A hand plane's edge is squared to the sole by swinging the blade a little sideways. The user's thumb does this through a lever behind the blade.

Measure from the lever's pivot, a 4 mm rivet. Towards the cutting edge, 10 mm away, the lever carries a disc on a 4.5 mm stem, which stands in the blade's slot. Up the blade, the thumb pushes sideways with up to 60 N, about 60 mm out; the blade ends at 73.5 mm. The lever lies on a shelf with 2.6 mm of height below the blade. Its disc end swings over a pocket 18 mm wide that reaches 19.5 mm from the pivot. The swing is 13.4° each way.

It will be handled with damp fingers. Yearly need: 20,000.

With 2.6 mm of height, a flat stamping is the natural form. It is S355 strip 1.9 mm thick, pierced and blanked, which leaves 0.7 mm under the blade. Nickel plating protects it from damp fingers.

The arm is 7 mm wide and 69 mm long, so it ends just short of the blade's top. Where the parallel arm begins, 60 N acts 46 mm away: 2.8 Nm, or about 180 MPa, half of the steel's yield strength.

Round the pivot it widens to about 12.5 mm, to make up for the 4.1 mm rivet hole. The disc end reaches 15.5 mm past the pivot and stays inside the pocket at full swing. Its hole is 4.6 mm.

A bare strip edge would cut the thumb, so a tab 15 mm long is bent down, away from the blade. The bend's inner radius is one thickness, and the tab's lower corners are rounded to 4 mm.

CAD program (CadQuery, mm):

```python
"""Lateral lever."""

import cadquery as cq

LEVER_T = 1.9
DISC_ARM = 10
RIVET_D = 4
LEVER_L, LEVER_W = 69, 7
TAB_L, TAB_Y, TAB_H, TAB_R = 15, 7, 9, 4
TAB_BEND = 1.5 * LEVER_T
LEVER = [(-15.5, 5.4, 4), (4, 6.5, 10), (12, LEVER_W / 2, 20), (LEVER_L, LEVER_W / 2)]  # half the outline, from the disc end to the arm's tip: x, y, corner radius
DISC_STEM = 4.5
RIVET_HOLE, DISC_HOLE = RIVET_D + 0.1, DISC_STEM + 0.1


def both_sides(half):
    return half + [(x, -y) for x, y in half[::-1]]


lever = (
    cq.Workplane("XY")
    .polyline(both_sides([c[:2] for c in LEVER]))
    .close()
    .extrude(-LEVER_T)
)
for x, _, radius in LEVER[:-1]:
    lever = lever.edges("|Z").filter(lambda e: abs(e.Center().x - x) < 0.01).fillet(radius)

lever = (
    lever.faces(">Z")
    .workplane(origin=(0, 0, 0))
    .hole(RIVET_HOLE)
    .pushPoints([(-DISC_ARM, 0)])
    .hole(DISC_HOLE)
)

# thumb tab
tab = (
    cq.Workplane("YZ", origin=(LEVER_L, 0, 0))
    .hLineTo(TAB_Y - TAB_BEND)
    .tangentArcPoint((TAB_Y + LEVER_T / 2, -LEVER_T / 2 - TAB_BEND), relative=False)
    .vLineTo(-TAB_H)
    .hLine(-LEVER_T)
    .vLineTo(-LEVER_T / 2 - TAB_BEND)
    .tangentArcPoint((TAB_Y - TAB_BEND, -LEVER_T), relative=False)
    .hLineTo(0)
    .close()
    .extrude(-TAB_L)
    .edges("|Y and <Z")
    .fillet(TAB_R)
)

result = lever.union(tab)
```
